An operator steers a lifting arm with both hands on a sloping handle, and beside each hand sits a small housing for two air valves with thumb levers and a third unit of the same fit, a toggle valve or an indicator. The valves have M20 × 1 necks 8 mm long, bodies reaching 26 mm below the face they sit on, and levers that need 48 mm from one valve to the next.

Two clamps on the handle's tube meet the side of the housing with M5 screws, 134 mm apart and 48 mm below the valves' face. A 12 mm sleeve of hoses enters at one end, and the valves must be reachable for service. The handle is lifted with every carton and bumps into things. Each arm has two, so 400 a year.

A length of square tube is already most of a housing. I use 65 × 65 mm in 6063-T6 with 3 mm walls, sawn to 160 mm. Bought plugs close both ends, one of them with the hose gland, and pulling them off opens the inside for service.

The 59 mm inside leaves 36 mm under the valve bodies for hose fittings. Aluminium keeps the piece to about 0.3 kg, where steel would weigh 0.9.

Three M20 × 1 holes, 48 mm apart, are tapped straight into the top wall. Its 3 mm give three turns, enough for a valve worked by a thumb, and no nut has to be held inside.

Two 5.5 mm holes in the side take the clamps' screws. They lie 13 mm from the ends, so a nut can be reached from there before the plugs go in. Light grey paint finishes the box.

The part in CadQuery (millimetres):

```python
"""Button box. The origin is its middle and the tube runs along z; the valves' face, on top in use, is at y = 32.5, and the clamps' side at x = 32.5."""

import cadquery as cq

CLEAR = {4: 4.5, 5: 5.5, 6: 6.6, 8: 9, 10: 11, 12: 13.5, 16: 17.5}
BOX_CLAMP_AT = (423, 557)
CLAMP_TAB_Z = -28
BUTTON_BOX = 65
BUTTON_WALL = 3
BUTTON_L = 160
BUTTON_TOP = 20
BUTTON_AT = (-48, 0, 48)

BUTTON_MIDDLE = sum(BOX_CLAMP_AT) / 2

inside = (
    cq.Workplane("XY")
    .box(BUTTON_BOX - 2 * BUTTON_WALL, BUTTON_BOX - 2 * BUTTON_WALL, BUTTON_L)
    .edges("|Z")
    .fillet(5 - BUTTON_WALL)
)

box = (
    cq.Workplane("XY")
    .box(BUTTON_BOX, BUTTON_BOX, BUTTON_L)
    .edges("|Z")
    .fillet(5)
    .cut(inside)
)

box = (
    box.copyWorkplane(cq.Workplane("XZ", origin=(0, BUTTON_BOX / 2, 0)))
    .pushPoints([(0, z) for z in BUTTON_AT])
    .circle(20 / 2)
    .cutBlind(BUTTON_WALL)
)

box = (
    box.copyWorkplane(cq.Workplane("YZ", origin=(BUTTON_BOX / 2, 0, 0)))
    .pushPoints([(BUTTON_BOX / 2 - BUTTON_TOP + CLAMP_TAB_Z, s - BUTTON_MIDDLE) for s in BOX_CLAMP_AT])
    .circle(CLEAR[5] / 2)
    .cutBlind(-BUTTON_WALL)
)

result = box
```
